Design the handle that the user holds while cranking a hand winch. It turns freely on a fixed steel spindle while the hand keeps its hold.

From the face of the crank arm outward, the spindle has:
- a plain shank, 12 mm across and 84.3 mm long
- a head, 17 mm across and 10 mm long, with a socket for an 8 mm key in its end. The key must still reach it.

The head keeps the handle on. The hand pushes sideways with up to 190 N, wet or gloved. The whole winch may stand no further than 103.5 mm out from the arm's face. Sun, salt water and knocks are normal. 50,000 a year.

An adult palm needs about 90 mm, so the grip is 102 mm long. It tapers from 17 mm at the arm to 23 mm outside, which keeps the hand from sliding off. Three grooves, 1.7 mm deep, help wet fingers.

It is moulded in PVC, which stands water and needs no finish. The mould parts along the axis, so the grooves release. The bore is a core drawn from the wide end, with 0.5° of draft. It starts at 12.3 mm and opens to 13.8 mm at the step where the spindle's head retains it. The taper outside follows this, but the wall under the first groove is still only 1.2 mm.

The step lies at 83.5 mm, which leaves 0.8 mm of end play. Beyond it a 17.3 mm pocket hides the head about 8 mm deep, open for the key. The inner end is crowned by 0.3 mm, so it rubs on the arm close to the spindle.

The model, in CadQuery:

```python
"""Grip."""

from math import radians, tan
import cadquery as cq

GRIP_L, GRIP_D0, GRIP_D1, GRIP_END_R, GRIP_CROWN = 102, 17, 23, 2.8, 0.3
GROOVE_FIRST, GROOVE_PITCH, GRIP_GROOVES, GRIP_GROOVE_R, GRIP_GROOVE_DEPTH = 28.5, 24, 3, 2, 1.7
SPINDLE_D = 12
SPINDLE_HEAD_D = 17
GRIP_SEAT = 83.5
GRIP_DRAFT = 0.5
GRIP_BORE = SPINDLE_D + 0.3
GRIP_POCKET = SPINDLE_HEAD_D + 0.3


def grip_body():
    taper = (GRIP_D1 - GRIP_D0) / 2 / GRIP_L
    places = [GROOVE_FIRST + k * GROOVE_PITCH for k in range(GRIP_GROOVES)]
    section = (
        cq.Sketch()
        .polygon([(0, 0), (GRIP_BORE / 2, 0), (GRIP_D0 / 2, GRIP_CROWN), (GRIP_D1 / 2, GRIP_L), (0, GRIP_L), (0, 0)])
        .vertices(">X")
        .fillet(GRIP_END_R)
        .reset()
        .push([(GRIP_D0 / 2 + taper * z + GRIP_GROOVE_R - GRIP_GROOVE_DEPTH, z) for z in places])
        .circle(GRIP_GROOVE_R, mode="s")
        .reset()
        .vertices(cq.selectors.BoxSelector((0, 1, -1), (GRIP_D1, GRIP_SEAT, 1)))
        .fillet(1)
        .reset()
    )
    return cq.Workplane("XZ").placeSketch(section).revolve(360, (0, 0, 0), (0, 1, 0))


def grip_bore(end):
    """The room for the spindle and its head, with draft."""
    draft = tan(radians(GRIP_DRAFT))
    return (
        cq.Workplane("XZ")
        .polyline([
            (0, 0),
            (GRIP_BORE / 2, 0),
            (GRIP_BORE / 2 + draft * GRIP_SEAT, GRIP_SEAT),
            (GRIP_POCKET / 2, GRIP_SEAT),
            (GRIP_POCKET / 2 + draft * (end - GRIP_SEAT), end),
            (0, end),
        ])
        .close()
        .revolve(360, (0, 0, 0), (0, 1, 0))
    )


result = grip_body().cut(grip_bore(GRIP_L))
```
